- Union nut that clamps a dispenser's delivery valve to the pump base. Undone and tightened by hand for cleaning.
- Distances run outwards from the end of the base's nipple.
- Nipple: M14 x 1, threaded from -12 to 0 mm. A collar round it, 17.8 mm bore at its floor, reaches from -13.5 to -9 mm.
- Valve casing: 12.7 mm flange from 1 to 4 mm, to be pressed towards the base; behind it a 10.8 mm shank.
- The shut-off valve, fixed to the shank for good, begins at 9 mm.
- Two fins on the casing start 11.5 mm ahead of the flange. They must enter the nipple before the thread catches.
- Leave at least 3 mm of travel for tightening.
- Load: 1.3 bar on the 10 mm washer, 10 N, plus the clamping force.
- Splashes of water and ethanol, 15 to 40 °C. One per pump, 10,000 a year.

The nut has to be tightened by hand in a narrow gap, so all of its outside is grip: twelve round ribs, 17.5 mm across, over the full 18 mm. It is moulded in PP, with thread and lip formed on an unscrewing core.

- **Length ahead of the flange:** the mouth lies 10.5 mm in front of it. The fins are 1 mm further forward, so they find their keyways first.
- **Thread:** about 9 mm is engaged when tight. Its core, about 12.9 mm, lets the flange through.
- **Lip:** 4.5 mm thick with an 11 mm hole. It bears on the flange over π/4 x (12.7² - 11²) = 32 mm², so the 10 N from the liquid is only 0.3 N/mm².
- **Ends:** the back stays 0.5 mm clear of the shut-off valve. The front just enters the collar, 4 mm short of its floor. The nipple's thread ends sooner, 2.5 mm beyond the nut's mouth, so the travel for tightening is 0.5 mm short of the 3 mm asked. The nut's thread must start 1 mm further in, behind a 14.4 mm counterbore: that gives 3.5 mm of travel and keeps about 8 mm of thread engaged.
- **Draft:** the outside narrows by 0.5° a side towards the lip.

The part in build123d (millimetres):

```python
"""Outlet nut. Union nut, captive between the valve casing's flange and the shut-off valve.
Origin at the nut's mouth, 9.5 mm inward of the nipple's end when tight; Z runs outwards.
FLANGE_X and COUPLING_X count from the pump's axis, 40 mm inward of the nipple's end."""

from math import radians, tan
from build123d import *

DRAFT = 0.5
TAPER = tan(radians(DRAFT))
UP = (Align.CENTER, Align.CENTER, Align.MIN)
UNION_D = 14
FLANGE_D = 12.7
FLANGE_X = 41
FLANGE_H = 3
SHANK_D = 10.8
COUPLING_D, COUPLING_H, COUPLING_X, COUPLING_RIBS = 17.5, 18, 30.5, 12


def revolved(points, start=0, arc=360):
    """An outline of (r, z) turned about Z through arc degrees from start."""
    with BuildPart() as body:
        with BuildSketch(Plane.XZ.rotated((0, 0, start))):
            Polygon(*points, align=None)
        revolve(axis=Axis.Z, revolution_arc=arc)
    return body.part


r, lip = COUPLING_D / 2 - 0.5, FLANGE_X + FLANGE_H - COUPLING_X
with BuildPart() as nut:
    Cone(r, r - COUPLING_H * TAPER, COUPLING_H, align=UP)
    with PolarLocations(r - 0.5, COUPLING_RIBS):
        Cone(1, 1 - COUPLING_H * TAPER, COUPLING_H, align=UP)
    add(revolved([(0, 0), (UNION_D / 2, 0), (UNION_D / 2, lip - 2), (FLANGE_D / 2 + 0.15, lip - 1.5), (FLANGE_D / 2 + 0.12, lip), (SHANK_D / 2 + 0.1, lip),
                  (SHANK_D / 2 + 0.15, COUPLING_H), (0, COUPLING_H)]), mode=Mode.SUBTRACT)

result = nut.part
```
